The shaft of a direct-drive propeller motor, four a year: 20 N m rated, 30 peak, 1,200 rpm, from -70 to 80 C, as light as possible. The datum is the rear face of the steel rotor ring, which has a bore of 128 mm, is 39 mm long and has a keyway for a 4 x 4 x 16 mm key. A clamp ring presses on the rotor's front with six M4 screws on a 114 mm circle.

A 6805 bearing (bore 25, width 7) has its front face 11 mm behind the datum. A 6005 (bore 25, width 12) has its rear face 49 mm ahead and takes the thrust. Ahead of it a propeller hub with a 25 mm bore reaches to 125 mm, drawn on by an M8 screw and driven by a 5 mm cross pin at 95 mm. An angle sensor 26 mm behind the datum reads a magnet of 6 x 3 mm. Cooling air passes lengthwise through the rotor.

The rotor is a wide ring on a thin shaft, so I turn shaft and drum in one piece from 7075-T6. Steel would weigh 2.8 times as much.

The drum is 128.08 mm across and 22 mm long. Its 0.08 mm of interference centres the rotor when warm, but aluminium shrinks 0.0015 mm more than steel for each degree over this diameter, so the grip is gone after 55 degrees of cooling. The key then drives: 30 / 0.064 = 470 N, or 16 MPa on the drum's flank. The clamp screws pull the rotor against a shoulder 2 mm high.

Six holes of 38 mm lighten the drum and pass the air. Keyway and M4 threads lie over the spokes between them, where there is metal.

The journals are 24.98 mm, so the bearings slide on, and a 31 mm shoulder pushes thrust into the front one. The front end is tapped M8, 16 mm deep, and cross-drilled for the pin. The magnet sits in the rear end, 3 mm from the sensor board.

The model, in FreeCAD:

```python
"""Motor shaft. z points forward to the propeller; the brief's datum, the rotor's rear face, lies at z = 16."""

import math
import FreeCAD as App
import Part
from FreeCAD import Vector

GLUE = 0.1
STACK = 35
ROTOR_BORE = 128
STATOR_SEAT = 18
CUP_LENGTH = 65
CUP_FLOOR = 5
FRONT_BEARING, REAR_BEARING = (25, 32, 47, 12), (25, 28.8, 37, 7)  # bore, inner ring, outside, width: 6005 and 6805
SHAFT_ENDS = (-7, 139)
DRUM_HOLES = (6, 42, 38)
HUB_PIN = (5, 111)
DRUM_LENGTH = 22
ROTOR_KEY, KEYWAY_DEPTHS = (4, 16), (2.5, 1.8)  # DIN 6885 A: square, length; in the drum and in the rotor
ROTOR_SCREW_CIRCLE, ROTOR_THREAD = 114, (4, 12)
PITCH = {3: 0.5, 4: 0.7, 5: 0.8, 6: 1, 8: 1.25}


def polar(radius, angle):
    return radius * math.cos(math.radians(angle)), radius * math.sin(math.radians(angle))


def turned(*profile):
    """Half a section (radius, z), revolved about z."""
    points = [Vector(r, 0, z) for r, z in profile]
    face = Part.Face(Part.makePolygon(points + points[:1]))
    return face.revolve(Vector(0, 0, 0), Vector(0, 0, 1), 360)


def tapped(thread, depth):
    """A blind tapped hole that goes down from z = 0."""
    core = (thread - PITCH[thread]) / 2
    floor = -depth - 3 * PITCH[thread]
    return turned((0, 0), (thread / 2, 0), (thread / 2, -depth), (core, -depth), (core, floor), (0, floor - 0.6 * core))


JOURNAL = FRONT_BEARING[0] / 2 - 0.01
ROTOR_SEAT = (STATOR_SEAT - 2, STATOR_SEAT + STACK + 2)
DRUM_END = ROTOR_SEAT[0] + DRUM_LENGTH
REAR_SEAT = CUP_FLOOR - REAR_BEARING[3]
DRUM = ROTOR_BORE / 2 + 0.04  # the rotor is shrunk on to centre it; the fit lets go in the cold, so a key drives it and a ring clamps it to the shoulder
KEY_SEAT, KEY_Z = DRUM - KEYWAY_DEPTHS[0], ROTOR_SEAT[0] + DRUM_LENGTH / 2
SPOKE_ANGLES = [(k + 0.5) * 360 / DRUM_HOLES[0] for k in range(DRUM_HOLES[0])]
SHAFT = [(10, SHAFT_ENDS[0]), (10, REAR_SEAT - 1), (JOURNAL - 0.5, REAR_SEAT - 1), (JOURNAL, REAR_SEAT - 0.5), (JOURNAL, CUP_FLOOR), (14, CUP_FLOOR), (14, ROTOR_SEAT[0] - 3),
         (DRUM + 2, ROTOR_SEAT[0] - 3), (DRUM + 2, ROTOR_SEAT[0]), (DRUM, ROTOR_SEAT[0]), (DRUM, DRUM_END - 0.5), (DRUM - 0.5, DRUM_END), (15.5, DRUM_END),
         (15.5, CUP_LENGTH), (JOURNAL, CUP_LENGTH), (JOURNAL, SHAFT_ENDS[1] - 1), (JOURNAL - 1, SHAFT_ENDS[1])]
SHAFT_THREAD, MAGNET = (8, 16), (6, 3)


def slot(width, length, y, z):
    """A face with round ends, long in z, on the plane at y."""
    r, h = width / 2, (length - width) / 2
    a, b = Vector(-r, y, z - h), Vector(r, y, z - h)
    c, d = Vector(r, y, z + h), Vector(-r, y, z + h)
    return Part.Face(Part.Wire([
        Part.Arc(a, Vector(0, y, z - h - r), b).toShape(),
        Part.LineSegment(b, c).toShape(),
        Part.Arc(c, Vector(0, y, z + h + r), d).toShape(),
        Part.LineSegment(d, a).toShape(),
    ]))


part = turned((0, SHAFT_ENDS[0]), *SHAFT, (0, SHAFT_ENDS[1]))

for k in range(DRUM_HOLES[0]):
    x, y = polar(DRUM_HOLES[1], k * 360 / DRUM_HOLES[0])
    part = part.cut(Part.makeCylinder(DRUM_HOLES[2] / 2, DRUM_LENGTH + 10, Vector(x, y, ROTOR_SEAT[0] - 8)))

part = part.cut(tapped(*SHAFT_THREAD).translated(Vector(0, 0, SHAFT_ENDS[1])))
part = part.cut(Part.makeCylinder(MAGNET[0] / 2 + GLUE / 2, MAGNET[1], Vector(0, 0, SHAFT_ENDS[0])))
part = part.cut(Part.makeCylinder(HUB_PIN[0] / 2, 4 * JOURNAL, Vector(0, -2 * JOURNAL, HUB_PIN[1]), Vector(0, 1, 0)))

# the keyway lies over a spoke
keyway = slot(ROTOR_KEY[0], ROTOR_KEY[1], KEY_SEAT, KEY_Z).extrude(Vector(0, ROTOR_KEY[0], 0))
part = part.cut(keyway)

for angle in SPOKE_ANGLES:
    x, y = polar(ROTOR_SCREW_CIRCLE / 2, angle)
    part = part.cut(tapped(*ROTOR_THREAD).translated(Vector(x, y, DRUM_END)))

result = part
Part.show(result)
```
